Each of the four fingers on a prosthetic hand hinges on a knuckle axle, so 2,400 are needed a year. The axle passes through a metal lug, 9 mm wide with a 4.00 mm reamed bore, and through the finger's two plastic ears, which have 4.15 mm holes on either side of the lug. Measured from the lug's mid-plane, the ears end in seats at ±6.9 mm, each in a 5.1 mm recess.

The finger swings 90° and must not be clamped. When someone leans on a fingertip, the axle carries about 820 N. The axle must come out again at a clinic with a hex key, from the sides, and on the little finger one end also has to hold a guard. Sweat gets in.

Sweat and a turning joint call for stainless steel, and a plain round piece at this volume is bar work: 303, turned, drilled through and tapped from both ends.

The diameter is 3.96 mm, which slides into the lug's 4.00 mm bore. Length is the size that matters. At 14 mm the axle stands 0.1 mm proud of each seat, so the screws tighten against its ends and their heads keep the finger in place without pinching it.

Each end has an M2.5 thread, 5 mm deep. That also takes a longer screw through a guard. The 2.05 mm tapping hole runs right through.

With 820 N on the axle, each side shears 410 N over π/4 × (3.96² - 2.5²) = 7.4 mm², or 55 MPa, even through the threaded part. Ends are chamfered 0.2 mm to enter the bores.

The part in build123d (millimetres):

```python
"""Knuckle axle."""

from build123d import *

AXLE_D = 4
AXLE_PLAY = 0.04
AXLE_THREAD = 2.5
AXLE_TAP = 5
KNUCKLE_AXLE = 14
FLIP = Rot(180, 0, 0)
length = KNUCKLE_AXLE

with BuildPart() as sleeve:
    Cylinder((AXLE_D - AXLE_PLAY) / 2, length)
    chamfer(sleeve.edges().filter_by(GeomType.CIRCLE), 0.2)
    Hole(2.05 / 2)
    with Locations(Pos(0, 0, length / 2), FLIP * Pos(0, 0, length / 2)):
        Hole(AXLE_THREAD / 2, AXLE_TAP)

result = sleeve.part
```
